We need the lid over the satellite receiver and battery of a small quadcopter, 50,000 a year. Axes: x left, y aft, z up from the feet.

It sits flush on the body along z 44.8 ahead of y −22, rising to 46.5 at y −15 and level from there. The seam's corners in plan are (±16.5, −74.3), (±28.6, −63.4), (±32.4, −24.3), (±21.6, −15), (±20.3, 50.5) and (±15, 58.6).

The body's deck is 1.1 thick. It has slots 1.2 wide and 4.6 long that run aft from (±17.9, −12) and (±17.9, 44). Two 1.7 mm screws come up from below at (±13.4, −70.3), against z 40.4.

Clear the receiver, 18 mm square at y −43, up to z 47.9, the tails of the camera's dampers, 1.4 mm thick at (±6.5, −55.5) and (±6.5, −29.5), up to z 47.6, and the hinge pins at (±23, −28.3) up to z 46.9, with 7.2 mm bosses round them up to z 46.5. Satellite signals must pass. Only handling loads act. Stay below z 60.

Signals have to pass, so metal is out. I mould the cover in PC-ABS, with 0.9 mm in the crown because every gram counts on a small aircraft; the side walls are 1.2.

The crown is arched, and a bevelled spine runs along it to z 54.4. Both stiffen the thin skin and give height over the receiver. The tail is rounded down and lies slightly sunk between two beads.

Screws all round would cost time and weight. Instead, four hooks drop through the deck's slots. Each has a 1.2 mm toe that points forward, so the cover goes down, then slides 1.5 mm forward down the ramp, and the toes lie under the deck. The throat of each hook follows the slope of the ramp. Two screws at the nose then stop it from sliding back, in 3.8 mm bosses that reach down to z 40.4. Over their rear edge the skin's inner face lies at z 46.2. Bosses that started level at z 46 would leave a slit there up to 0.2 mm high, which would weaken the root and couldn't be moulded, so they run up into the skin all round and end halfway through it.

The mould parts along the seam, with a forked slide on each side for the throats.

The model, in build123d:

```python
"""Top cover."""

import functools
import math
from build123d import *

SIDES = (1, -1)
WALL, THIN, DRAFT = 1.2, 1.0, 1.0
FAR = 200  # reach of cutting blocks
ST17 = (1.7, 3.2, 1.41, 1.35, 1.9)
SHANK, HEAD, HEAD_H, PILOT, CLEAR = range(5)
FRONT_JAW_Z, REAR_JAW_Z = 33.5, 8.6  # levels of the arm hinges in the body, from which deck and flanks are worked out
KNUCKLE_H = 10
FORK_PLAY = 0.2
FORK_H = KNUCKLE_H + FORK_PLAY
BELLY_Z, WAIST_Z, NOSE_SEAM_Z, TAIL_SEAM_Z = 5, REAR_JAW_Z + FORK_H, 44.8, 46.5
NOSE_Y, TAIL_Y, TAIL_CORNER_Y = -74.4, 58.7, 50.5
STEP_Y, RAMP_Y = (-12, -4), (-22, -15)
SHOULDER_DECK_Z = FRONT_JAW_Z + FORK_H
UPPER_SEAM = [(-FAR, NOSE_SEAM_Z), (RAMP_Y[0], NOSE_SEAM_Z), (RAMP_Y[1], TAIL_SEAM_Z), (FAR, TAIL_SEAM_Z)]
DECK_T, NOSE_WALL = NOSE_SEAM_Z - SHOULDER_DECK_Z, 1.7
WAIST_X, FLANK_LEAN, FLANK_TAPER = 22.9, 0.055, 0.02


def flank(y, z):
    """A point on the left flank, which leans in and narrows to the tail."""
    return (WAIST_X - FLANK_LEAN * (z - WAIST_Z) - FLANK_TAPER * (y - STEP_Y[1]), y, z)


def across(p, q):
    """The facet that runs straight across the body through two points (y, z)."""
    return ((0, *p), (10, *p), (0, *q))


NOSE_TOP, NOSE_LOW, BROW_TOP = (16.5, NOSE_Y, 46), (15.1, -73.5, 36), (28.6, -63.4, 46)
BROW_LOW, SHOULDER_LOW, ARMPIT = (29.6, -60.5, FRONT_JAW_Z), (33.2, -24.2, FRONT_JAW_Z), (22.4, -15, FRONT_JAW_Z)
SHOULDER_TOP = (32.4, -24.3, 46)
CHIN_TOP = (21.3, -47.6, 30.7)
CHIN_LOW = (19.1, -35, 9.1)
CHIN_SIDE = (19.1, -25, 9.1)
SCOOP = (19.1, -10, 9.1)
BELLY_FRONT = (16.4, -24.4, BELLY_Z)
BELLY_TAIL = (14.4, 57, BELLY_Z)
TAIL_LOW, TAIL_TOP = (17.4, TAIL_Y + 0.4, WAIST_Z), (14.8, TAIL_Y - 0.1, 50)
IN_NOSE = (0, -40, 38)
IN_HULL = (0, 20, 25)
GRILLE_FACE = (NOSE_TOP, BROW_TOP, NOSE_LOW)
SHOULDER_UPPER = [(BROW_LOW, SHOULDER_LOW, SHOULDER_TOP), (SHOULDER_LOW, ARMPIT, SHOULDER_TOP)]
FLANK = (flank(STEP_Y[1], WAIST_Z), flank(TAIL_CORNER_Y, WAIST_Z), flank(STEP_Y[0], FRONT_JAW_Z))
HULL_UPPER = [FLANK, (flank(TAIL_CORNER_Y, WAIST_Z), TAIL_LOW, TAIL_TOP), across(TAIL_LOW[1:], TAIL_TOP[1:]), across((-26, 0), (-25, 60))]
BELLY = across(BELLY_FRONT[1:], BELLY_TAIL[1:])
KEEL = [across(CHIN_TOP[1:], CHIN_LOW[1:]), across(CHIN_LOW[1:], BELLY_FRONT[1:]), (CHIN_TOP, CHIN_LOW, CHIN_SIDE), (CHIN_SIDE, SCOOP, BELLY_FRONT), BELLY, across((0, 0), (1, 40))]
HULL_LOWER = [(FLANK[0], FLANK[2], SCOOP), (FLANK[0], FLANK[1], (16.4, -4, BELLY_Z)), (FLANK[1], TAIL_LOW, BELLY_TAIL), across(TAIL_LOW[1:], BELLY_TAIL[1:]), across((TAIL_Y, 0), (TAIL_Y + 0.2, WAIST_Z)),
              BELLY, across((-20, 0), (-21, 40))]
CROWN_XS = (15.8, 21.5, 35)
CROWN = [(-76, 45.6, 45.5, 45.4, 45.2), (-64, 47.4, 46.8, 46.3, 45.3), (-50, 49.4, 48.6, 47.6, 45.5), (-36, 51, 50, 48.6, 45.8), (-20, 52.2, 51.1, 48.7, 46.1),
         (-4, 52.9, 51.7, 47.9, 43), (12, 53.1, 51.8, 47.4, 40), (28, 52.8, 51.5, 47, 39), (44, 52.2, 51, 46.7, 39), (60, 50.9, 49.8, 46, 39)]
SPINE = [(-76, 15, 45.9), (-58, 13.6, 48.7), (-40, 12.1, 51.2), (-22, 10.5, 53), (-4, 8.8, 54), (15, 6.9, 54.4), (33.6, 5, 54.1)]  # y, half width, height
SPINE_BEVEL, SPINE_ROOT, COVER_T = 1.5, 3, 0.9
TAIL_ROUND_AT, TAIL_ROUND_R = (52, 44.6), 7.4  # y, z of the axis of the cover's rounded end
TAIL_BEAD_X, TAIL_BEAD = 13.4, 0.4  # the rounded end lies sunk between two beads
NOSE_SCREW, NOSE_JOINT_Z = (13.4, -70.3), 40.4
BOSS_D = 3.8
COVER_HOOKS = [(17.9, -12), (17.9, 44)]
COVER_HOOK = (0.9, 2.8, 2.3)
COVER_TOE = 1.2
RAMP_SLOPE = (TAIL_SEAM_Z - NOSE_SEAM_Z) / (RAMP_Y[1] - RAMP_Y[0])
BELLY_FLOOR_Z = 6.8
FACET_WALLS = {**dict.fromkeys(KEEL + HULL_LOWER[:2], THIN), GRILLE_FACE: NOSE_WALL, BELLY: BELLY_FLOOR_Z - BELLY_Z}  # walls of the body that aren't 1.2; none of them bounds the cover
CUT, KEEP, ASIDE = Mode.SUBTRACT, Mode.INTERSECT, Mode.PRIVATE


def both(*points):
    """Points on the left side, with their twins on the right."""
    return [(side * p[0], *p[1:]) for p in points for side in SIDES]


def upright(face):
    return face if face.normal_at().Z > 0 else -face


def outline(points, radius=0):
    face = upright(Face(Wire.make_polygon(points)))
    return face.fillet_2d(radius, face.vertices()) if radius else face


def box_outline(w, h, at=(0, 0), radius=0):
    return outline([(at[0] + i * w / 2, at[1] + j * h / 2) for i, j in ((-1, -1), (1, -1), (1, 1), (-1, 1))], radius)


def disc(d, at=(0, 0)):
    return Face(Wire.make_circle(d / 2, Plane((*at, 0))))


def inset(face, by):
    return Face(face.outer_wire().offset_2d(-by, Kind.INTERSECTION))


def raised(sketch, z0, z1, draft=0, mode=Mode.ADD, on=Plane.XY):
    """Extrudes a sketch on a plane from level z0 to z1; draft narrows it on the way, or widens it if negative."""
    faces, height = sketch if isinstance(sketch, list) else sketch.faces(), abs(z1 - z0)
    if draft < 0:
        return raised([inset(f, height * math.tan(math.radians(draft))) for f in faces], z1, z0, -draft, mode, on)
    solids = [Solid.extrude_taper(upright(f), (0, 0, height), draft) if draft else Solid.extrude(f, (0, 0, height)) for f in faces]
    solids = [(s if s.center().Z * (z1 - z0) > 0 else s.mirror(Plane.XY)).moved(on.offset(z0).location) for s in solids]
    if mode != ASIDE:
        return add(solids, mode=mode)
    return solids[0] if len(solids) == 1 else Compound(solids)


def pegs(places, d, z0, z1, draft=0, mode=Mode.ADD, on=Plane.XY):
    """Round bosses or holes of diameter d at level z0, which draft narrows toward z1."""
    tip, way = d / 2 - abs(z1 - z0) * math.tan(math.radians(draft)), on.z_dir * math.copysign(1, z1 - z0)
    seats = [Plane(on.from_local_coords((*p, z0)), z_dir=way) for p in places]
    solids = [Solid.make_cone(d / 2, tip, abs(z1 - z0), s) if draft else Solid.make_cylinder(d / 2, abs(z1 - z0), s) for s in seats]
    return solids if mode == ASIDE else add(solids, mode=mode)


def below(seam, drop=0):
    """All that lies under a seam line (y, z), right across the body."""
    section = Face(Wire.make_polygon([(-FAR, y, z - drop) for y, z in [*seam, (seam[-1][0], -FAR), (seam[0][0], -FAR)]]))
    return Solid.extrude(section, (2 * FAR, 0, 0))


def facet_plane(facet, inside):
    a, b, c = map(Vector, facet)
    normal = (b - a).cross(c - a).normalized()
    return Plane(a, z_dir=normal if normal.dot(a - Vector(inside)) > 0 else -normal)


def faceted(facets, inside, wall=0, stock=None):
    """The block round the point inside that the facets bound, less a wall. Without stock it is the same on both sides."""
    block = stock or Solid.make_box(90, 160, 70, Plane((-45, -85, -5)))
    for facet in facets:
        for corners in [facet] if stock or facet[0][0] == facet[2][0] == 0 else [facet, [(-x, y, z) for x, y, z in facet]]:
            thick = FACET_WALLS.get(facet, WALL) * wall / WALL
            block = block.split(facet_plane(corners, inside).offset(-thick), Keep.BOTTOM)
    return block


@functools.cache
def upper_skin(wall=0):
    """The block that the body's shoulders and flanks bound; the cover's sides lie flush with them."""
    shoulders = faceted(SHOULDER_UPPER + [across((-13, 30), (-13.2, 40))], IN_NOSE, wall)
    return shoulders.fuse(faceted(HULL_UPPER, IN_HULL, wall))


def crown(drop=0):
    sections = []
    for y, middle, *heights in CROWN:
        slope = [(x - drop / 3, y, z - drop) for x, z in zip(CROWN_XS, heights)] + [(CROWN_XS[-1] - drop / 3, y, 30)]
        rim = Wire.make_polygon(slope + [(-x, y, z) for x, y, z in slope[::-1]], close=False)
        sections.append(Wire([*rim.edges(), Edge.make_three_point_arc((-slope[0][0], *slope[0][1:]), (0, y, middle - drop), slope[0])]))
    return Solid.make_loft(sections)


def spine(drop=0):
    def half(y, w, z):
        w -= drop / 3
        return [(w + SPINE_BEVEL * SPINE_ROOT, y, z - drop - SPINE_ROOT), (w, y, z - drop)]

    ridge = Solid.make_loft([Wire.make_polygon(half(*row) + [(-x, y, z) for x, y, z in half(*row)[::-1]]) for row in SPINE])
    (root_r, y, root_z), (top_r, _, top_z) = half(*SPINE[-1])
    return [ridge, Solid.make_cone(root_r, top_r, top_z - root_z, Plane((0, y, root_z)), 180)]


@functools.cache
def cover_body(wall=0):
    drop = COVER_T * wall / WALL
    with BuildPart() as p:
        add(crown(drop))
        add(spine(drop))
        add(upper_skin(wall), mode=KEEP)
        nose = [across((NOSE_Y + 0.1, NOSE_SEAM_Z), (NOSE_Y + 0.3, 50)), ((16.4, NOSE_Y + 0.1, NOSE_SEAM_Z), (28.6, -63.2, NOSE_SEAM_Z), (16.3, NOSE_Y + 0.3, 50))]
        add(faceted(nose, IN_NOSE, wall), mode=KEEP)
        corner = box_outline(20, 20, (TAIL_ROUND_AT[0] + 10, TAIL_ROUND_AT[1] + 10)) - disc(2 * (TAIL_ROUND_R - wall), TAIL_ROUND_AT)
        raised(corner, -FAR, FAR, mode=CUT, on=Plane.YZ)
    return p.part


def hook_throat(y, x0, x1):
    """The gap between a hook's toe and the seam, in which the deck lies."""
    root, reach = TAIL_SEAM_Z - DECK_T - 0.05, 2 * COVER_TOE
    return raised(outline([(y + 0.1, root), (y + 0.1, TAIL_SEAM_Z), (y - reach, TAIL_SEAM_Z), (y - reach, root - (reach + 0.1) * RAMP_SLOPE)]), x0, x1, mode=ASIDE, on=Plane.YZ)


under_cover = cover_body(WALL / 2)
with BuildPart() as p:
    add(cover_body())
    add(cover_body(WALL), mode=CUT)
    add(below(UPPER_SEAM), mode=CUT)
    sunk = box_outline(20, 20, (TAIL_ROUND_AT[0] + 10, TAIL_ROUND_AT[1] + 10)) - disc(2 * TAIL_ROUND_R, (TAIL_ROUND_AT[0] - TAIL_BEAD, TAIL_ROUND_AT[1]))
    raised(sunk, -TAIL_BEAD_X, TAIL_BEAD_X, mode=CUT, on=Plane.YZ)
    # The bosses end halfway through the sloping skin, so that no slit is left over them
    add([boss & under_cover for boss in pegs(both(NOSE_SCREW), BOSS_D, 47, NOSE_JOINT_Z, DRAFT, ASIDE)])
    pegs(both(NOSE_SCREW), ST17[PILOT], NOSE_JOINT_Z, 45.6, mode=CUT)
    for x, y in both(*COVER_HOOKS):
        rib = raised(box_outline(COVER_HOOK[0], COVER_HOOK[1] + COVER_TOE, (x, y + (COVER_HOOK[1] - COVER_TOE) / 2)), TAIL_SEAM_Z - COVER_HOOK[2], 56, -0.5, ASIDE)
        add((rib & under_cover) - hook_throat(y, -FAR, FAR))

result = p.part
```
